An inductive safety sensor must notice within 2.5 mm of travel that a vehicle's bumper has been pushed in. It needs a target on the bumper's rod.

Datum: rod axis. The rod ends in a collar of 22 diameter with an M6 screw through it, and slides 40 mm backward. At rest the collar's end face is 1.5 mm behind the sensor's face. That face is centred 19.5 from the axis toward the vehicle's middle, is 14 wide, and spans from 16.5 below the axis to 7.5 above. Sensing range is 3 mm on steel.

The chassis floor lies 16.5 below the axis. At assembly the target passes an opening that reaches 28.5 inward, 12.5 outward and 12.5 up from the axis. The target must not turn out of the sensor's view. One left and one right per vehicle, 600 a year.

The sensor needs steel, and the target moves straight away from it, so a flat plate clamped under the collar's screw will do: 2 mm S235, laser cut and zinc plated. With no bends it serves both sides when turned over.

It reaches 27 mm inward, which covers the sensor's face to its far edge at 26.5 mm. Upward and outward it ends with the collar at 11 mm, 1.5 mm inside the assembly opening.

A single screw would let it swing. Its lower edge therefore runs 15.5 mm below the axis, only 1 mm above the chassis floor. If it turns, a corner touches the floor after about 2° one way or 7° the other, and the sensor still sees it. The hole is 6.6 mm for the M6 screw, and the corners are rounded at 2 mm.

CAD program (build123d, mm):

```python
"""Bumper flag. x leads from the rod toward the middle of the vehicle. Its foot runs just over the pan, so it can't turn away."""

from build123d import *

CLEARANCE = 25
CLEAR = {3: 3.4, 4: 4.5, 5: 5.5, 6: 6.6, 8: 9}
PAN_T = 1.5
FLOOR_Z = CLEARANCE + PAN_T
NOSE_T = 1.5
NOSE_Z_TOP = FLOOR_Z + NOSE_T
BUSH_AXIS = 15
ROD_Z = NOSE_Z_TOP + BUSH_AXIS
COLLAR_D = 22
FLAG_T = 2
FLAG_REACH = 27
FLAG_LIFT = 1

with BuildPart() as flag:
    with BuildSketch() as outline:
        with Locations((-COLLAR_D / 2, COLLAR_D / 2)):
            Rectangle(FLAG_REACH + COLLAR_D / 2, ROD_Z + COLLAR_D / 2 - FLOOR_Z - FLAG_LIFT, align=(Align.MIN, Align.MAX))
        fillet(outline.vertices(), 2)
        Circle(CLEAR[6] / 2, mode=Mode.SUBTRACT)
    extrude(amount=FLAG_T)

result = flag.part
```
